Cover the hard plates on the inside of a therapy glove's wrap, so that the back of the hand feels none of them. We need 30,000 a year.

Positions are on the flat cloth, x toward the thumb and y toward the fingertips. Five finger plates, each 27.5 mm long and widening from 7.5 to 15 mm, start 3.75 mm behind these points:

- little (−36, −3.5), turned 17.5° left
- ring (−23, −8), 4° left
- middle (−1.5, 0), 0.5° left
- index (22, −13), 9° right
- thumb (48, −31.5), 36.5° right

A sixth plate, 7.5 mm wide, has round ends centred at about (−15, −51) and (−13, −70). All stand 1.4 mm proud of the cloth. Separate finger linings take over 11 mm ahead of each point. Worn, the cloth bends 30° beside the little finger, 12° beside the middle finger and 36° more at the thumb. The lining lies on bare skin and doesn't slide.

Six separate pads would leave edges on the back of the hand, so this is one panel. It is die-cut from self-adhesive spacer knit, 3 mm thick. That bridges the 1.4 mm step at the plates with cushion to spare.

In front the panel ends straight across each finger plate, 10.8 mm ahead of its point. That leaves 0.2 mm to the finger lining, so the two meet without overlapping. Four of these straight edges are 14 to 16 mm wide, about the plate's own width; the thumb's is 17 mm. Behind, it runs on past the sixth plate, with corners of R 8 and R 6 on the thumb's side.

On the thumb plate's outer side, the one away from the index finger, the panel runs on about 4 mm past the plate, so that the knit reaches the cloth beside it. An edge level with the plate's would end 0.1 mm short of it in front, and the hand would feel the hard edge. From 5.9 mm outside the thumb's line the cloth also turns 50° round the ball of the thumb. The panel follows that bend; if it stayed flat, its front corner would run 1.4 mm into the cloth.

The panel lies inside the cloth's bends and has a shorter way round them. The flat cut is therefore about 1 mm shorter across the 30° bend, 1.3 mm across the 36° one and up to 1 mm across its part of the 50° one, so that it goes on without a crease.

The part in FreeCAD (millimetres):

```python
"""Wrap lining."""

import math
import FreeCAD as App
import Part
from FreeCAD import Vector

CLOTH = 1
LINING = 3
LINING_WIDE = 16
LININGS_MEET = 11
THUMB_COVER = 4  # how far the panel runs on past the thumb plate's outer side
FOLD_LITTLE, FOLD_MIDDLE, FOLD_THUMB = (-31, 0, 190.5, 30, 6), (-13, 0, 2, 12, 10), (34.5, -20, -26, 36, 28)
FOLD_BALL = (57, -37, -36.5, 50, 10)  # round the ball of the thumb; the panel ends within it
EYE = 3.75
LAP_PLAY = 0.2
DIGITS = {
    "little": (-36, -3.5, 17.5),
    "ring": (-23, -8, 4),
    "middle": (-1.5, 0, 0.5),
    "index": (22, -13, -9),
    "thumb": (48, -31.5, -36.5),
}
MANIFOLD = (-19.5, -64, -10)
TONGUE = [(24, 4.5, 8), (16, -11, 6), (-4, -11, 6), (-12, 3, 8)]  # the cloth's edge round the sixth plate, as (x, y, radius) in MANIFOLD's axes
REACH = 100  # well past the panel's edges, from any fold


def frame(x, y, yaw):
    return App.Placement(Vector(x, y, 0), App.Rotation(Vector(0, 0, 1), yaw))


def shift(x, y, z):
    return App.Placement(Vector(x, y, z), App.Rotation())


def allowance(fold, thick):
    return math.radians(fold[3]) * (fold[4] + thick / 2)


def over(fold, thick):
    """Where the flat lies once it has gone through a fold; its outer face is z = 0."""
    line, wide, outside = frame(*fold[:3]), allowance(fold, thick), fold[4] + thick
    bend = App.Placement(Vector(-wide / 2, 0, -outside), App.Rotation(Vector(0, 1, 0), fold[3]))
    return line * bend * shift(-wide / 2, 0, outside) * line.inverse()


def share_of(fold, point, thick=CLOTH):
    """How much of a fold lies before a point of the flat: below 0 ahead of the fold, above 1 past it."""
    return 0.5 + frame(*fold[:3]).inverse().multVec(point).x / allowance(fold, thick)


def clamped(share):
    return min(max(share, 0), 1)


def beyond(fold, thick, share):
    """All that lies past that share of a fold, on the flat."""
    box = Part.makeBox(2 * REACH, 2 * REACH, 2 * REACH, Vector(allowance(fold, thick) * (share - 0.5), -REACH, -REACH))
    return box.transformed(frame(*fold[:3]).toMatrix())


def crossing(fold, thick, start, end):
    """Points along the part of a straight edge that lies within a fold."""
    first, last = share_of(fold, start, thick), share_of(fold, end, thick)
    a, b = [(clamped(share) - first) / (last - first) for share in (first, last)]
    return [start + (end - start) * (a + (b - a) * k / 8) for k in range(9)]


def offcut(fold, thick, points):
    """The waste outside an edge of the flat, rolled round the fold's axis."""
    line = frame(*fold[:3]).inverse()
    places = [(math.radians(fold[3]) * share_of(fold, point, thick), line.multVec(point).y) for point in points]
    rims = []
    for radius in (fold[4] - 1, fold[4] + thick + 1):
        curve = Part.BSplineCurve()
        curve.interpolate(Points=[Vector(radius * math.sin(turn), along, radius * math.cos(turn)) for turn, along in places],
                          Parameters=[k / (len(places) - 1) for k in range(len(places))])
        rims.append(curve.toShape())
    wall = Part.makeRuledSurface(rims[0], rims[1])
    return wall.extrude(Vector(0, math.copysign(2 * REACH, places[0][1]), 0))


def rolled(fold, thick, edges, end=REACH):
    """The strip of the flat that lies within a fold, laid on the fold's cylinder and trimmed to its edges."""
    inside, outside = fold[4], fold[4] + thick
    section = Part.Face(Part.makePolygon([
        Vector(0, -REACH, inside), Vector(0, end, inside), Vector(0, end, outside),
        Vector(0, -REACH, outside), Vector(0, -REACH, inside)]))
    strip = section.revolve(Vector(0, 0, 0), Vector(0, 1, 0), fold[3])
    for points in edges:
        strip = strip.cut(offcut(fold, thick, points))
    place = frame(*fold[:3]) * shift(-allowance(fold, thick) / 2, 0, -outside)
    return strip.Solids[0].transformed(place.toMatrix())


def layer(outline, chains, top, thick):
    """The pattern of a layer that follows the cloth's folds, its outer face that far above the cloth's. The outline is given on the cloth's flat."""
    def gain(fold):
        return App.Rotation(Vector(0, 0, 1), fold[2]).multVec(Vector(math.radians(fold[3]) * (top + (CLOTH - thick) / 2), 0, 0))

    def moved(point, shares):
        for fold, share in shares:
            point = point + gain(fold) * share
        return point

    corners = [moved(point, [(fold, clamped(share_of(fold, point))) for chain in chains for fold in chain]) for point in outline]
    folds = []
    for chain in chains:
        for k, fold in enumerate(chain):
            middle = moved(Vector(fold[0], fold[1], 0), [*[(before, 1) for before in chain[:k]], (fold, 0.5)])
            folds.append((middle.x, middle.y, fold[2], fold[3], fold[4] + CLOTH + top - thick))
    return corners, folds


def corner_at(place, x, y):
    return frame(*place).multVec(Vector(x, y, 0))


def in_flat(digit, x, y):
    """A corner of the flat, given across and along a digit."""
    return corner_at(DIGITS[digit], x, y)


def rounding(before, corner, after, radius):
    """The arc that rounds a corner of the flat."""
    a, b = (before - corner).normalize(), (after - corner).normalize()
    half = a.getAngle(b) / 2
    middle = corner + (a + b).normalize() * (radius / math.sin(half) - radius)
    return Part.Arc(corner + a * (radius / math.tan(half)), middle, corner + b * (radius / math.tan(half)))


def along_arc(arc):
    first, last = arc.FirstParameter, arc.LastParameter
    return [arc.value(first + (last - first) * k / 8) for k in range(9)]


def wrap_lining():
    """Self-adhesive spacer knit over the five finger plates and the sixth plate behind them"""
    front, half = LININGS_MEET - LAP_PLAY, LINING_WIDE / 2
    knuckles = [in_flat("little", -half, front), *[in_flat(digit, side * (half - 1), front) for digit, side in (("little", 1), ("ring", -1), ("ring", 1))],
                *[in_flat(digit, side * half, front) for digit in ("middle", "index") for side in (-1, 1)], in_flat("thumb", 1 - half, front), in_flat("thumb", half - 1 + THUMB_COVER, front)]
    wrist = [in_flat("thumb", EYE + THUMB_COVER, -EYE), *[corner_at(MANIFOLD, x, y + 1) for x, y, radius in TONGUE[:2]], corner_at(MANIFOLD, 0, TONGUE[2][1] + 1)]
    corners, folds = layer(knuckles + wrist, [[FOLD_LITTLE], [FOLD_MIDDLE, FOLD_THUMB, FOLD_BALL]], -CLOTH, LINING)
    knuckles, (heel, inner, tip, outer) = corners[:10], corners[10:]
    little, middle, thumb, ball = folds

    # The flat panel
    inner_arc = rounding(heel, inner, tip, TONGUE[0][2])
    tip_arc = rounding(inner, tip, outer, TONGUE[1][2])
    inner_points, tip_points = along_arc(inner_arc), along_arc(tip_arc)
    rim = Part.makePolygon([tip_points[-1], outer, *knuckles, heel, inner_points[0]])
    flat = Part.Face(Part.Wire([*rim.Edges, inner_arc.toShape(), Part.LineSegment(inner_points[-1], tip_points[0]).toShape(), tip_arc.toShape()]))
    panel = flat.extrude(Vector(0, 0, -LINING))

    # The facets that stay flat between the folds
    ring_facet = panel.cut(beyond(little, LINING, 0)).cut(beyond(middle, LINING, 0))
    little_facet = panel.common(beyond(little, LINING, 1))
    index_facet = panel.common(beyond(middle, LINING, 1)).cut(beyond(thumb, LINING, 0))
    thumb_facet = panel.common(beyond(thumb, LINING, 1)).cut(beyond(ball, LINING, 0))

    # The folds
    little_fold = rolled(little, LINING, [
        *[crossing(little, LINING, knuckles[k], knuckles[k + 1]) for k in range(3)],
        crossing(little, LINING, tip, outer)])
    middle_fold = rolled(middle, LINING, [
        crossing(middle, LINING, knuckles[3], knuckles[4]),
        crossing(middle, LINING, tip, outer)])
    thumb_fold = rolled(thumb, LINING, [
        crossing(thumb, LINING, knuckles[7], knuckles[8]),
        crossing(thumb, LINING, heel, inner_points[0]),
        inner_points,
        crossing(thumb, LINING, inner_points[-1], tip)])
    # the panel's end runs on past its last knuckle corner, to clear the rest of the fold
    ball_fold = rolled(ball, LINING, [
        crossing(ball, LINING, heel, inner_points[0]),
        crossing(ball, LINING, heel, heel + (knuckles[9] - heel) * 3)],
        end=frame(*ball[:3]).inverse().multVec(knuckles[9]).y)

    past_little = over(little, LINING)
    past_middle = over(middle, LINING)
    past_thumb = past_middle * over(thumb, LINING)
    others = [
        little_fold,
        little_facet.Solids[0].transformed(past_little.toMatrix()),
        middle_fold,
        index_facet.Solids[0].transformed(past_middle.toMatrix()),
        thumb_fold.transformed(past_middle.toMatrix()),
        thumb_facet.Solids[0].transformed(past_thumb.toMatrix()),
        ball_fold.transformed(past_thumb.toMatrix()),
    ]
    return ring_facet.Solids[0].multiFuse(others, 1e-4).removeSplitter()


result = wrap_lining()
Part.show(result)
```
